This shaft brings the tool-flange drive into a robot's wrist. It runs inside another hollow shaft and turns the drive through 90°.

Distances are from the point where the two gear axes cross.
- Mating bevel gear: module 2.5, 18 teeth, ratio 1:1, tooth face 9 mm.
- Ball bearing 20 × 37 × 9, from 28 to 37.
- Needle bearing for a 20 mm shaft, from 148 to 160, without an inner ring; a sealing ring follows at 161 to 165. Both are fitted from the rear, after the shaft.
- Between the bearings the hollow shaft's bore is 25.5 mm.
- Drive tube: internal spline, module 1, 17 teeth, from 167 to 212.
- Torque 27.5 N m peak, both ways, at about 1,900 rpm.
- Greased, 0 to 45 °C.
- 3,000 a year.

Gear and shaft are one piece, because a separate gear on a 20 mm shaft would need a key beside the bearing. The blank is turned from 16MnCr5, the 18 bevel teeth are milled and the spline is hobbed.

The needles roll directly on the steel, so the shaft is case-hardened and ground to 19.98 mm there. The ball bearing's seat is 20.01 mm for a press fit, against a 23 mm shoulder behind the teeth. The bearings' middles stand 121.5 mm apart and hold the overhung teeth steady.

The needle bearing and seal come on from the rear, so the spline must be smaller than the shaft. Its tips are cut to 18.9 mm. It is 30 mm long and stays soft, since hardening would distort it.

Ahead of the spline the shaft narrows to 14 mm, just under the spline's root, so the hob can run out. This is the weakest place: 16 × 27,500 / (π × 14³) = 51 MPa of shear.

CAD program (build123d, mm):

```python
"""J6 bevel pinion."""

import math
from collections import namedtuple
from build123d import *

Round = namedtuple("Round", "outside inside", defaults=((),))
Teeth = namedtuple("Teeth", "module count start end")
Bevel = namedtuple("Bevel", "module count face")


def along_z(x=0, y=0):
    return Plane((x, y, 0), x_dir=(1, 0, 0), z_dir=(0, 0, 1))


def polar(r, angle, centre=(0, 0)):
    return centre[0] + r * math.cos(math.radians(angle)), centre[1] + r * math.sin(math.radians(angle))


def spaced(count, first=0):
    return tuple(first + 360 * k / count for k in range(count))


def both(half):
    """An outline from its half on the +v side."""
    return [*half, *[(c[0], -c[1], *c[2:]) for c in reversed(half)]]


def stepped(start, *steps):
    """A profile from its first level and (diameter, end level) of each step."""
    levels = [start, *(end for _, end in steps)]
    return [(d, z) for (d, end), begin in zip(steps, levels) for z in (begin, end)]


LEAD_IN = 0.5
DEDENDUM = 1.25
PRESSURE_ANGLE, BACKLASH, SPLINE_PLAY = 20, 0.02, 0.04  # of the module, off each tooth of a pair; no spline is hardened after it is cut
Z = along_z()
BIG_BEVEL, SMALL_BEVEL = Bevel(2.5, 26, 10), Bevel(2.5, 18, 9)  # mitre pairs; levels run from the apex
BEVEL_ROOT = ((1.15, 0.74), (1.26, 0.3))  # the rounded root: modules deep, share of the gap's width
GAP_RUN = (0.55, 1.1)  # a tooth gap runs between these shares of the cone distance
J6_BEVEL_SHAFT = Round(stepped(26.5, (23, 28), (20.01, 44), (19.98, 165.6), (14, 176), (18.9, 206)))
BEVEL_SPLINES = {"J5": Teeth(1, 34, 136, 166), "J6": Teeth(1, 17, 176, 206)}


def rounded(corners):
    """Each corner as [point], or as [start, middle, end] of its arc."""
    out = []
    for before, corner, after in zip([corners[-1], *corners], corners, [*corners[1:], corners[0]]):
        p = Vector(corner[:2])
        if len(corner) < 3 or not corner[2]:
            out.append([p])
            continue
        a, b = (Vector(before[:2]) - p).normalized(), (Vector(after[:2]) - p).normalized()
        half, r = math.acos(a.dot(b)) / 2, corner[2]
        out.append([p + a * (r / math.tan(half)), p + (a + b).normalized() * (r / math.sin(half) - r), p + b * (r / math.tan(half))])
    return out


def outline(corners):
    runs = rounded(corners)
    edges = []
    for run, following in zip(runs, [*runs[1:], runs[0]]):
        if len(run) == 3:
            edges.append(Edge.make_three_point_arc(*run))
        if (following[0] - run[-1]).length > 1e-6:
            edges.append(Edge.make_line(run[-1], following[0]))
    return Face(Wire(edges))


def spin(axis, profile, mode=Mode.ADD):
    """Revolves a profile of diameters and levels."""
    sketch = axis.location * (Plane.XZ * outline([(c[0] / 2, *c[1:]) for c in profile]))
    revolve(sketch, Axis(axis.origin, axis.z_dir), mode=mode)


def chamfered(profile, size=LEAD_IN):
    """A closed profile, outside rising first, with its square outer corners broken."""
    points = [Vector(d / 2, z) for d, z in profile]
    out = []
    for before, p, after in zip([points[-1], *points], points, [*points[1:], points[0]]):
        a, b = p - before, after - p
        if p.X and a.cross(b).Z > 0 and abs(a.dot(b)) < 1e-9 and min(a.length, b.length) > 2 * size:
            out += [p - a.normalized() * size, p + b.normalized() * size]
        else:
            out.append(p)
    return [(round(2 * p.X, 4), round(p.Y, 4)) for p in out]


def section(piece):
    """The closed profile of a turned piece; a bore that stops short is blind."""
    (_, low), (_, high), inside = piece.outside[0], piece.outside[-1], list(piece.inside)
    if not inside:
        inside = [(0, low), (0, high)]
    elif inside[0][1] > low:
        inside = [(0, low), (0, inside[0][1]), *inside]
    return chamfered([*piece.outside, *reversed(inside)])


def half_tooth(module, count, r, thinner):
    """Half the angle, in degrees, of an involute tooth at radius r."""
    angle, pitch = math.radians(PRESSURE_ANGLE), module * count / 2
    roll = math.acos(min(pitch * math.cos(angle) / r, 1))
    return math.degrees((math.pi / 2 - thinner) * module / (2 * pitch) + math.tan(angle) - angle - math.tan(roll) + roll)


def gear_outline(teeth, thinner, addendum=1.05):
    """Involute teeth, one of them on +x."""
    m, pitch = teeth.module, teeth.module * teeth.count / 2
    root, tip = pitch - DEDENDUM * m, pitch + addendum * m
    foot = max(root, pitch * math.cos(math.radians(PRESSURE_ANGLE)))
    edges = []
    for a in spaced(teeth.count):
        flank = lambda r, s, turn=0: polar(r, a + turn + s * half_tooth(m, teeth.count, r, thinner))
        for s in (-1, 1):
            edges.append(Edge.make_three_point_arc(flank(foot, s), flank(pitch, s), flank(tip, s)))
            if foot > root:
                edges.append(Edge.make_line(flank(root, s), flank(foot, s)))
        edges += [Edge.make_line(flank(tip, -1), flank(tip, 1)), Edge.make_line(flank(root, 1), flank(root, -1, 360 / teeth.count))]
    return Face(Wire(edges))


def hob(teeth):
    shape = gear_outline(teeth, BACKLASH if teeth.module > 1 else SPLINE_PLAY)
    gaps = Face(Wire.make_circle(teeth.module * (teeth.count / 2 + 2)), [shape.outer_wire()])
    extrude(Z.offset(teeth.start) * gaps, teeth.end - teeth.start, dir=(0, 0, 1), mode=Mode.SUBTRACT)


def on_cone(bevel, height, share=1, across=0):
    """A point of a mitre gear: height over the pitch cone at the heel, drawn toward the apex to share."""
    pitch = bevel.module * bevel.count / 2
    return Vector(pitch + height / math.sqrt(2), across, pitch - height / math.sqrt(2)) * share


def toe_share(bevel):
    return 1 - bevel.face / (bevel.module * bevel.count / math.sqrt(2))


def bevel_blank(bevel, shank):
    """The turned shape of a mitre gear with its shank or hub."""
    toe, heel = on_cone(bevel, bevel.module, toe_share(bevel)), on_cone(bevel, bevel.module)
    head = [(round(2 * p.X, 2), round(p.Z, 2)) for p in (toe, heel, on_cone(bevel, -1.5 * bevel.module))]
    dish = on_cone(bevel, -1.5 * bevel.module, toe_share(bevel))
    inside = list(shank.inside)
    if bevel == BIG_BEVEL:
        inside = [(head[0][0] - 1, head[0][1]), (round(2 * dish.X, 2), inside[0][1]), *inside]
    elif inside:
        inside[0] = (inside[0][0], head[0][1])
    return Round([*head, (head[-1][0], shank.outside[0][1]), *shank.outside], inside)


def bevel_gap(bevel):
    """The corners of one tooth gap at the heel, on +x."""
    m, count = bevel.module, bevel.count * math.sqrt(2)
    pitch = m * count / 2
    flank = [polar(r, 180 / count - half_tooth(m, count, r, BACKLASH)) for r in (pitch + h * m for h in (1.3, 0.6, 0, -0.5, -0.85))]
    flank += [(pitch - depth * m, share * flank[-1][1]) for depth, share in BEVEL_ROOT]
    return [on_cone(bevel, u - pitch, 1, v) for u, v in both(flank)]


def cut_bevel(bevel, first_gap):
    ends = [Wire.make_polygon([p * share for p in bevel_gap(bevel)]) for share in GAP_RUN]
    gap = Solid.make_loft(ends, ruled=True)
    add([gap.rotate(Axis.Z, a) for a in spaced(bevel.count, first_gap)], mode=Mode.SUBTRACT)


with BuildPart() as p:
    spin(Z, section(bevel_blank(SMALL_BEVEL, J6_BEVEL_SHAFT)))
    cut_bevel(SMALL_BEVEL, 180 / SMALL_BEVEL.count)
    hob(BEVEL_SPLINES["J6"])

result = p.part
```
